- Job: keep cable bundles off the cut edges of a window in a satellite's inner panel.
- Panel: 19.6 mm thick, with two 0.8 mm aluminium skins on honeycomb.
- Window, centred on the datum: 153.5 x 37.5 mm, corner radius 4 mm, straight through.
- Up to nineteen cables, 3 and 4 mm thick, pass through; they need at least 145 x 30 mm clear.
- Both skins' edges and the open honeycomb must be covered.
- It goes in from one face once the panel is bonded, and must not slip through.
- Load: only the cables' rubbing during launch vibration.
- Environment: vacuum, inside the body.
- Needed: 3 a year.

The cables need a smooth tunnel with a stop at one end. Three a year don't pay for a mould, so I print it in PA12 powder, which needs no supports inside the tunnel.

The sleeve is 153 x 37 mm outside, which leaves 0.25 mm of play all round in the window. Its wall is 1.5 mm, so 150 x 34 mm stays clear. It reaches 19.6 mm deep, flush with the far face, and so covers the second skin's edge too.

A rim 1.5 mm thick and 159 x 43 mm across laps the near skin by 2.75 mm on each side. It stops the liner and gives the adhesive a seat. The sleeve's outer corners have a radius of 5.5 mm, rounder than the window's 4 mm, so they can't jam there.

CAD program (build123d, mm):

```python
"""Slot liner."""

from build123d import *

CORE_T = 18
SKIN_T = 0.8
PANEL_T = CORE_T + 2 * SKIN_T
HARNESS_SLOT = (150, 34)
LINER_WALL = 1.5
LINER_RIM = 3
size = HARNESS_SLOT

with BuildPart() as part:
    for grow, height in ((LINER_WALL + LINER_RIM, LINER_WALL), (LINER_WALL, -PANEL_T)):
        with BuildSketch():
            RectangleRounded(size[0] + 2 * grow, size[1] + 2 * grow, 4 + grow)
            RectangleRounded(*size, 4, mode=Mode.SUBTRACT)
        extrude(amount=height)

result = part.part
```
